Where busbars leave an elbow's housing, the two outermost live bars slope away toward earthed metal. An insulating piece on each slope must keep that metal from rubbing through the bar's tape.
- Bar: 60 mm high, taped, with a slope about 31 mm long from bend to bend on the shorter of the two. Measure from the bend where the slope begins; the piece starts 8.5 mm along.
- First live bar: a bare earth bar runs beside it and opens away at 22°. The gap is 2.9 mm where the piece starts and 5 mm about 5 mm further on.
- Neutral bar: faces a flat earthed plate, with at least 8 mm free.
- It must stay on the bar while the bars are nested together.
- Temperature: about 105 °C.
- The same piece serves all four slopes: 8,000 a year.

The gap beside the first live bar is a wedge, from 2.9 mm upward. A hard piece would have to be shaped to it, and would then not suit the neutral. Closed-cell foam of 5 mm does both: the earth bar squeezes its first 5 mm or so by up to 2.1 mm, and the rest stays at full thickness.

The grade is an EPDM sponge for 130 °C, above the 105 expected.

The pad is 60 mm high, the full height of the bar, so no part of the slope faces the earth bar uncovered at the place where they touch. It is 23 mm long and ends 31.5 mm along, about where the shorter slope ends.

A plain rectangle has no hand, so one piece fits all four places. It is die-cut from self-adhesive sheet and stuck on before the bars are nested.

The model, in OpenSCAD:

```openscad
// Filler pad, its sticky face down. The origin is the middle of that face,
// 20 mm along the slope from the bend; x runs along the slope, y up the bar.

$fn = 96;

BAR_H = 60;
PAD_L = 23;
PAD_T = 5;

translate([-PAD_L / 2, -BAR_H / 2, 0])
    cube([PAD_L, BAR_H, PAD_T]);
```
